Distances run outward from the end of a robot vacuum's brush roller.

- Closes the roller's free end and holds the steel pin on which it turns.
- Roller: ABS tube, 19.6 mm outside, 12.2 mm bore for the first 3 mm, then narrowing slowly; ridges along it reach 23 mm across.
- Pin: 3 mm in diameter, knurled at its tip, with 14 mm under the head. The tip ends at -5.8 mm.
- Bearing block: does not turn; its flat face is at 3.6 mm. A 2 mm thick hair seal lies against that face and needs a seat.
- 1,300 rpm; a jam pushes sideways on the pin with about 5 N, at 5.8 mm.
- Hair and grit; never taken apart. 100,000 a year.

The pin must stay square to the roller, so its seat should be deep. A boss inside the tube holds the pin over 7.4 mm. The last 5 mm is a straight press fit of 2.96 mm; the rest is a slightly wider lead-in. The jam's 5 N acts 4.2 mm outside the seat, only 21 N mm.

A 12.14 mm plug, 3 mm long, centres the cap in the tube. As it is never taken apart, glue holds it. Moulding it in ABS like the tube lets one solvent glue bond both.

The flange is 23 mm across, level with the ridges, and closes the tube's end. Its outside is a shallow cup: the floor is at 1.6 mm, so the 2 mm seal just reaches the block at 3.6. A rim 1.3 mm thick rises to 3 mm round the seal and clears the block by 0.6 mm.

Between plug and boss the cap is hollow, which keeps the walls thin.

The model, in CadQuery:

```python
"""Idle cap."""

import math
import cadquery as cq

DRAFT = 0.6
LEAN = math.tan(math.radians(DRAFT))
TIGHT = 0.04
THIN = 1.6
CAP_R = 11.5


def revolved(points):
    """A solid of revolution about z from its section (r, z)."""
    return cq.Workplane("XZ").polyline(points).close().revolve(360, (0, 0, 0), (0, 1, 0))


def seat(d, z0, z1, grip=2.8):
    """A press fit for a shaft that enters at z0: a chamfer, a drafted lead and a short straight grip that ends at z1."""
    way, r = math.copysign(1, z1 - z0), (d - TIGHT) / 2
    mouth = r + (abs(z1 - z0) - grip) * LEAN
    return revolved([(0, z0), (mouth + 0.3, z0), (mouth, z0 + 0.3 * way), (r, z1 - grip * way), (r, z1), (0, z1)])


BORE_R = 6.1
PLUG_L = 3
ROLLER_PIN_Z = -5.8


def make_idle_cap():
    """Carries the steel pin at the roller's right end."""
    plug = BORE_R - 0.03
    cap = revolved([(0, -7), (3.2, -7), (3.3, -0.4), (plug - 1.5, -0.4), (plug - 1.45, -PLUG_L), (plug - 0.3, -PLUG_L), (plug, 0.3 - PLUG_L), (plug, 0), (CAP_R, 0), (CAP_R, 3),
                    (CAP_R - 1.3, 3), (CAP_R - 1.3, THIN), (0, THIN)])
    return cap.cut(seat(3, THIN, ROLLER_PIN_Z, 5))


result = make_idle_cap()
```
